A child plugs leads into a toy car through this contact: six per car, 180,000 a year. It carries 0.19 A at 3 V, and must grip the plug after many insertions.

Datum: the outer face that it sits on; depths go inward. The wall has a 4.78 mm hole. Wall and one 0.3 mm metal tag or spring (4.9 mm eye) make 2.5 mm together, and the contact must clamp both for good. The metal piece lies outside the wall in one use and behind it in the other. Round the hole is a recess at least 6.5 mm across and 0.4 to 0.5 mm deep.

The plug's pin is 3.1 mm in diameter and ends 12.2 mm deep, so the way must be open right through. In one use a gear of 14.1 mm turns beside it, its axis 9 mm off to the side and 11.4 mm deep.

Clamping, guiding and gripping happen one after another down a single tube. I choose phosphor bronze because it conducts, can be headed cold and stays springy.

The flange, 6.2 mm across and 0.5 mm thick, lies in the recess. The seat below it is 4.8 mm, a light press in the hole. Behind the 2.5 mm stack a shoulder is staked out to 5.7 mm, which clamps wall and tag whichever side the tag is on.

The bore is 3.2 mm and guides the pin. Only the last 0.6 mm narrows to 2.95 mm. A slit 2.4 mm wide and 5.1 mm long splits the tail into two fingers with 0.45 mm walls, and the pin, which bears on their edges along the slit, spreads each by 0.09 mm. That strains their roots by nearly 0.6%, about the most that hard-drawn bronze springs back from. They may take a slight set at first, so repeated plugging is to be tested.

The tail is 4.1 mm across and ends 9 mm deep, clear of the gear.

The part in FreeCAD (millimetres):

```python
"""Socket. A sprung socket for the plug's pin, knurled on its seat and drawn as staked; z = 0 is the underside of its flange."""

import FreeCAD as App
import Part
from FreeCAD import Vector

LEAD_IN = 0.3
SOCKET, SOCKET_BORE, SOCKET_LENGTH, SOCKET_FLANGE, SOCKET_FLANGE_HIGH = 4.8, 2.95, 9, 6.2, 0.5
SOCKET_MOUTH, SOCKET_THROAT, SOCKET_TAIL, SOCKET_SLIT, SOCKET_FINGER = 3.2, 0.6, 4.1, 2.4, 5.1  # the slit tail's two fingers grip the pin
SOCKET_GRIP, SOCKET_BEAD, SOCKET_BEAD_HIGH = 2.5, 5.7, 0.4  # its shoulder is staked behind the wall, and clinches leaf or tag


def turned(*outline):
    """A body of revolution about Z from (radius, height) corners."""
    points = [Vector(r, 0, z) for r, z in outline]
    face = Part.Face(Part.makePolygon(points + points[:1]))
    return face.revolve(Vector(0, 0, 0), Vector(0, 0, 1), 360)


def socket_outline(bead=SOCKET_BEAD, high=SOCKET_BEAD_HIGH):
    """Before it is staked, its bead is a longer piece of its seat."""
    r, tail, bore, mouth, flange = SOCKET / 2, SOCKET_TAIL / 2, SOCKET_BORE / 2, SOCKET_MOUTH / 2, SOCKET_FLANGE / 2
    ledge = [(bead / 2, -SOCKET_GRIP), (r, -SOCKET_GRIP)] if bead > SOCKET else []
    return [(bore, -SOCKET_LENGTH), (tail, -SOCKET_LENGTH), (tail, -SOCKET_GRIP - high - 0.2), (bead / 2, -SOCKET_GRIP - high), *ledge, (r, 0), (flange, 0),
            (flange, SOCKET_FLANGE_HIGH), (mouth + LEAD_IN, SOCKET_FLANGE_HIGH), (mouth, SOCKET_FLANGE_HIGH - LEAD_IN),
            (mouth, SOCKET_THROAT + 0.4 - SOCKET_LENGTH), (bore, SOCKET_THROAT - SOCKET_LENGTH)]


outline = socket_outline()

part = turned(*outline)
slit = Part.makeBox(2 * SOCKET, SOCKET_SLIT, SOCKET_LENGTH,
                    Vector(-SOCKET, -SOCKET_SLIT / 2, SOCKET_FINGER - 2 * SOCKET_LENGTH))

result = part.cut(slit)
Part.show(result)
```
